Users turn a boat winch by this handle, often with wet hands, pushing with up to 200 N. It spins on a steel spindle 12 mm across and 85 mm long, between a 24 mm washer at the crank's arm and a head 22 mm across and 4 mm thick. It should fill a palm, cover the spindle's head and keep the hand from sliding off the end. It slides on from the arm's end before the spindle is fixed. Sun, rain and cold are normal. The yearly number is 50,000.

Polypropylene moulds cheaply at 50,000 a year, doesn't rust, and turns on steel without grease. Black pigment helps it against sunlight. Plain homopolymer turns brittle near 0 °C and could crack when knocked in frost, so the grade must be an impact copolymer.

The length is 92 mm, for a full hand. The outside swells from 22 mm at the arm to 27 mm, narrows to 23.5 mm, and ends in a 28 mm collar that stops the hand.

A solid body would shrink unevenly, so the inside is cored to about 18 to 19.5 mm, leaving walls of roughly 2 to 4 mm. The grip runs on the spindle only at its ends: a 12.4 mm hole in the end wall at the arm, and a 22.4 mm recess round the head. It has 0.4 mm of play at each end, and the head sits 3.4 mm below the rim.

The mould parts through the axis. One slide, drawn from the collar's end, forms the bore, which has 0.6 degrees of draft.

The part in FreeCAD (millimetres):

```python
"""Grip."""

from math import radians, tan
import FreeCAD as App
import Part
from FreeCAD import Vector

SPINDLE_D = 12
SPINDLE_L = 85
SPINDLE_HEAD = 22
GRIP_L, COLLAR_D, COLLAR_L, BELLY_AT = 92, 28, 11, 39
GRIP_D = (22, 27, 23.5)  # at the arm, the belly and the neck
GRIP_BORE, GRIP_END_WALL, GRIP_PLAY, GRIP_DRAFT = 19.5, 3, 0.4, 0.6
GRIP_STEP = SPINDLE_L - 2 * GRIP_PLAY
GRIP_INSIDE = [(SPINDLE_HEAD / 2 + GRIP_PLAY, GRIP_L), ((SPINDLE_HEAD + GRIP_PLAY) / 2, GRIP_STEP), (GRIP_BORE / 2, GRIP_STEP),
               (GRIP_BORE / 2 - GRIP_STEP * tan(radians(GRIP_DRAFT)), GRIP_END_WALL),
               ((SPINDLE_D + GRIP_PLAY) / 2 + 0.05, GRIP_END_WALL), ((SPINDLE_D + GRIP_PLAY) / 2, 0)]

neck = GRIP_L - COLLAR_L
profile = [(GRIP_D[0] / 2, 0.3), (GRIP_D[1] / 2, BELLY_AT), (GRIP_D[2] / 2, neck), (COLLAR_D / 2, neck + 0.5),
           (COLLAR_D / 2, GRIP_L - 0.3), *GRIP_INSIDE]
points = [Vector(r, 0, z) for r, z in profile]
face = Part.Face(Part.makePolygon(points + points[:1]))
grip = face.revolve(Vector(0, 0, 0), Vector(0, 0, 1), 360)

rims = [e for e in grip.Edges
        if isinstance(e.Curve, Part.Circle) and abs(e.Curve.Radius - COLLAR_D / 2) < 1e-4]
result = grip.makeFillet(1.5, rims)
Part.show(result)
```
